- Holds the swivel bearings of a strut's upper joint in the top plate of a hexapod. Datum: the plate's seat face, z outward.
- The plate has a 39 mm socket, 25 mm deep, and four M5 threads, 10.5 mm deep, on 26 × 44 mm.
- The seat lies in a recess: 32.5 mm radius about the socket, with a wall 21.5 mm away in the 26 mm direction. The next joint sits 64 mm away in the 44 mm direction.
- Two taper roller bearings, 35 mm outside, 11.75 mm wide overall, outer rings 10 mm wide. The front inner ring's outer face lies at z 4.5. They are mounted back to back and clamped by a nut on the shaft.
- The strut acts 34 mm out from the seat with up to 1,800 N in any direction, and its fork sweeps low over the face.
- 180 a year; laboratory air.

The overhung force makes a moment of 1,800 × 34 N mm, 61 N m, so the bearings should sit deep in the plate and far apart. I put both in one turned spigot, 38.97 mm outside and 23 mm long. A 5 mm shoulder between them locates the outer rings, back to back.

The spigot takes the side force. The screws resist tipping and pull: at the worst slant 71 N m about an edge 20 mm from the middle, or 1,030 N on each outer screw, 73 MPa.

The plate is 62 mm round and 6 mm thick, with two flats 40 mm apart to clear the recess wall. Counterbores 2.8 mm deep sink the button heads under the sweeping fork. They run out through the rim, which the 10.4 mm cutter can do in one pass.

The spigot wall is only 2 mm, so I choose stainless steel, which backs the pressed rings stiffly and needs no plating in the bores.

The part in FreeCAD (millimetres):

```python
"""Flange."""

import FreeCAD as App
import Part
from FreeCAD import Vector

PRESS = 0.02
SLIP = 0.03
FLANGE_D, FLANGE_FLATS, FLANGE_T, FLANGE_SCREWS = 62, 40, 6, (26, 44)
FLANGE_SINK = 10.4
FLANGE_SINK_DEPTH = 2.8
SPIGOT_D, SPIGOT_L, FLANGE_BORE = 39, 23, 30
SWIVEL_OD = 35
SWIVEL_T = 11.75
SWIVEL_FRONT = 4.5
SWIVEL_APART = 5
CLEAR = {2.5: 2.9, 3: 3.4, 4: 4.5, 5: 5.5, 6: 6.6}
LEAD_IN = 0.4


def broken(*corners):
    """A turned contour as (diameter, z) points; a third number breaks that corner."""
    points = []
    for k, (d, z, *cut) in enumerate(corners):
        for other in (corners[k - 1], corners[k + 1]) if cut else ():
            way = Vector((other[0] - d) / 2, other[1] - z, 0).normalize() * cut[0]
            points.append((d + 2 * way.x, z + way.y))
        if not cut:
            points.append((d, z))
    return points


def half_section(points):
    corners = [Vector(d / 2, 0, z) for d, z in points]
    return Part.Face(Part.makePolygon(corners + corners[:1]))


SWIVEL_SEAT, FRONT_SEAT = SWIVEL_OD - PRESS, SWIVEL_FRONT - SWIVEL_T
REAR_SEAT = FRONT_SEAT - SWIVEL_APART
FLANGE_CONTOUR = broken((FLANGE_BORE, REAR_SEAT), (SWIVEL_SEAT, REAR_SEAT), (SWIVEL_SEAT, -SPIGOT_L, LEAD_IN), (SPIGOT_D - SLIP, -SPIGOT_L, 0.6), (SPIGOT_D - SLIP, 0), (FLANGE_D, 0, 0.3), (FLANGE_D, FLANGE_T, 0.5),
                        (SWIVEL_SEAT, FLANGE_T, LEAD_IN), (SWIVEL_SEAT, FRONT_SEAT), (FLANGE_BORE, FRONT_SEAT))


def flange_sinks():
    """Counterbores that run out through the rim."""
    r = FLANGE_SINK / 2
    sinks = []
    for x in (-FLANGE_SCREWS[0] / 2, FLANGE_SCREWS[0] / 2):
        for y in (-(FLANGE_SCREWS[1] + FLANGE_SINK) / 2, (FLANGE_SCREWS[1] + FLANGE_SINK) / 2):
            a, b = Vector(x + r, y - r, FLANGE_T), Vector(x + r, y + r, FLANGE_T)
            c, d = Vector(x - r, y + r, FLANGE_T), Vector(x - r, y - r, FLANGE_T)
            slot = Part.Wire([
                Part.LineSegment(a, b).toShape(),
                Part.Arc(b, Vector(x, y + 2 * r, FLANGE_T), c).toShape(),
                Part.LineSegment(c, d).toShape(),
                Part.Arc(d, Vector(x, y - 2 * r, FLANGE_T), a).toShape(),
            ])
            sinks.append(Part.Face(slot).extrude(Vector(0, 0, -FLANGE_SINK_DEPTH)))
    return sinks


flange = half_section(FLANGE_CONTOUR).revolve(Vector(0, 0, 0), Vector(0, 0, 1), 360)
flange = flange.common(Part.makeBox(FLANGE_FLATS, 2 * FLANGE_D, 4 * SPIGOT_L,
                                    Vector(-FLANGE_FLATS / 2, -FLANGE_D, -2 * SPIGOT_L)))
for sink in flange_sinks():
    flange = flange.cut(sink)
for x in (-FLANGE_SCREWS[0] / 2, FLANGE_SCREWS[0] / 2):
    for y in (-FLANGE_SCREWS[1] / 2, FLANGE_SCREWS[1] / 2):
        flange = flange.cut(Part.makeCylinder(CLEAR[5] / 2, 4 * SPIGOT_L, Vector(x, y, -2 * SPIGOT_L)))

result = flange.removeSplitter()
Part.show(result)
```
